Customers clamp their equipment to the top of our rotary table with M10 square nuts, DIN 562, 17 x 5 mm, which they slide to any position. Design the rail that holds them, at least 180 mm long.

It lies on a flat plate. From the rail's own centre, M4 screws come up through the plate at -67 and 73 mm along it and 38 mm to each side, reaching about 7.7 mm into the rail. Each end takes a cap on two M4 screws, 37 mm to each side of the middle and 6 mm above the plate, reaching up to 9.1 mm in.

Payload is up to 890 N, possibly on a short foot. The whole table may be 100 mm high, and the plate's top is already at 66.6 mm. We sell 300 a year and have no money for casting or moulding tools.

The same section runs from end to end, so it is extruded in 6063-T6, sawn, milled to 205.5 mm, tapped and engraved. Milling two undercut slots in every rail would cost far more time.

Each slot has a 12 mm mouth over a chamber of 17.6 x 6.5 mm, so the nut slides but cannot turn. The lips are 2.5 mm thick and are the weak point under a hard-tightened M10 screw. The 17 mm nut pulls on each about 1.55 mm from its root, so at 170 MPa the pair yields at 2 × 170 × (17 × 2.5² / 6) / 1.55 = 3900 N, which the screw reaches at about 0.2 × 3900 × 0.01 = 8 N m. The usual 50 N m for M10 would wreck them, so the rail is marked "M10: 6 N m max", which still clamps with about 3000 N a screw. The marking is engraved 0.3 mm deep in one long side, where a foot on top doesn't cover it and the wall is over 5 mm thick.

The section is 86 x 21 mm, which keeps the table under 88 mm high. An arch below the middle and two closed voids save metal and leave 3 mm walls. Solid legs outside the voids take all the M4 threads.

The thinnest roof is 3 mm, under the shallow middle groove, across a 34.4 mm span. With 890 N on a 50 mm foot it sees (890 × 34.4 / 4) / (50 × 3² / 6) = 102 MPa, below the alloy's yield of about 170 MPa.

The part in build123d (millimetres):

```python
"""Rail."""

import math
from collections import namedtuple
from build123d import *

Thread = namedtuple("Thread", "d pitch core clear")
M4 = Thread(4, 0.7, 3.3, 4.5)
M4_TAP = 9
POINT_ANGLE = 118
PLATE_X = 6
RAIL_L = 205.5
RAIL_W = 86
RAIL_H = 21
RAIL_X, RAIL_Y = 3, 16
RAIL_R = 0.5
SLOT_AT = 29
SLOT_W = 12
SLOT_LIP = 2.5
SLOT_ROOM = (17.6, 6.5)  # wide, high: for M10 square nuts, DIN 562 (17 x 5), which slide in with an end cap off
GROOVE_W = 14.5
GROOVE_H = 2.5
RAIL_WALL = 3
RAIL_VOID_W = 13
RAIL_SCREW_AT = 38
RAIL_SCREW_PITCH = 140
RAIL_SCREWS = [(PLATE_X + a * RAIL_SCREW_PITCH / 2, RAIL_Y + b * RAIL_SCREW_AT) for a, b in ((1, 1), (-1, 1), (-1, -1), (1, -1))]
END_SCREW_AT, END_SCREW_Z = 37, 6
END_SCREWS = [(side * END_SCREW_AT, END_SCREW_Z) for side in (-1, 1)]
END_TAP = 10.5
MARK = "M10: 6 N m max"  # the slots' lips yield at about 8 N m
MARK_SIZE = 8
MARK_DEPTH = 0.3
SLOT_IN, SLOT_OUT = SLOT_AT - SLOT_W / 2, SLOT_AT + SLOT_W / 2
ROOM_IN, ROOM_OUT = SLOT_AT - SLOT_ROOM[0] / 2, SLOT_AT + SLOT_ROOM[0] / 2
SLOT_FLOOR = RAIL_H - SLOT_LIP - SLOT_ROOM[1]
RAIL_ARCH = ROOM_IN - RAIL_WALL
RAIL_HALF = [(RAIL_ARCH, RAIL_H - GROOVE_H - RAIL_WALL), (RAIL_ARCH, 0), (RAIL_W / 2, 0), (RAIL_W / 2, RAIL_H), (SLOT_OUT, RAIL_H),
             (SLOT_OUT, RAIL_H - SLOT_LIP), (ROOM_OUT, RAIL_H - SLOT_LIP), (ROOM_OUT, SLOT_FLOOR), (ROOM_IN, SLOT_FLOOR),
             (ROOM_IN, RAIL_H - SLOT_LIP), (SLOT_IN, RAIL_H - SLOT_LIP), (SLOT_IN, RAIL_H), (GROOVE_W / 2, RAIL_H), (GROOVE_W / 2, RAIL_H - GROOVE_H)]
RAIL_SECTION = RAIL_HALF + [(-y, z) for y, z in reversed(RAIL_HALF)]
RAIL_VOID = (RAIL_VOID_W, SLOT_FLOOR - 2 * RAIL_WALL)
RAIL_VOIDS_AT = [(side * (RAIL_ARCH + RAIL_WALL + RAIL_VOID_W / 2), SLOT_FLOOR / 2) for side in (-1, 1)]


def point_length(d):
    return d / 2 / math.tan(math.radians(POINT_ANGLE / 2))


def core_depth(thread, depth):
    """How deep the tap drill goes at full diameter."""
    return depth + 2 * thread.pitch


def blind_hole(d, depth, mouth=None):
    """What a drill takes out below z = 0; mouth is the diameter and depth of what a tap or reamer adds."""
    step = [(mouth[0] / 2, 0), (mouth[0] / 2, -mouth[1]), (d / 2, -mouth[1])] if mouth else [(d / 2, 0)]
    with BuildPart() as hole:
        with BuildSketch(Plane.XZ):
            Polygon((0, 0), *step, (d / 2, -depth), (0, -depth - point_length(d)), align=None)
        revolve(axis=Axis.Z)
    return hole.part


def tapped_hole(thread, depth):
    return blind_hole(thread.core, core_depth(thread, depth), (thread.d, depth))


with BuildPart() as rail:
    with BuildSketch(Plane.YZ) as section:
        Polygon(*RAIL_SECTION, align=None)
        with Locations(*RAIL_VOIDS_AT):
            Rectangle(*RAIL_VOID, mode=Mode.SUBTRACT)
        fillet(section.vertices(), RAIL_R)
    extrude(amount=RAIL_L / 2, both=True)
    with Locations(*[Location((x - RAIL_X, y - RAIL_Y, 0), (180, 0, 0)) for x, y in RAIL_SCREWS]):
        add(tapped_hole(M4, M4_TAP), mode=Mode.SUBTRACT)
    with Locations(*[Location((end * RAIL_L / 2, y, z), (0, end * 90, 0)) for end in (-1, 1) for y, z in END_SCREWS]):
        add(tapped_hole(M4, END_TAP), mode=Mode.SUBTRACT)
    with BuildSketch(Plane.XZ.offset(RAIL_W / 2)), Locations((0, RAIL_H / 2)):
        Text(MARK, MARK_SIZE)
    extrude(amount=-MARK_DEPTH, mode=Mode.SUBTRACT)

result = rail.part
```
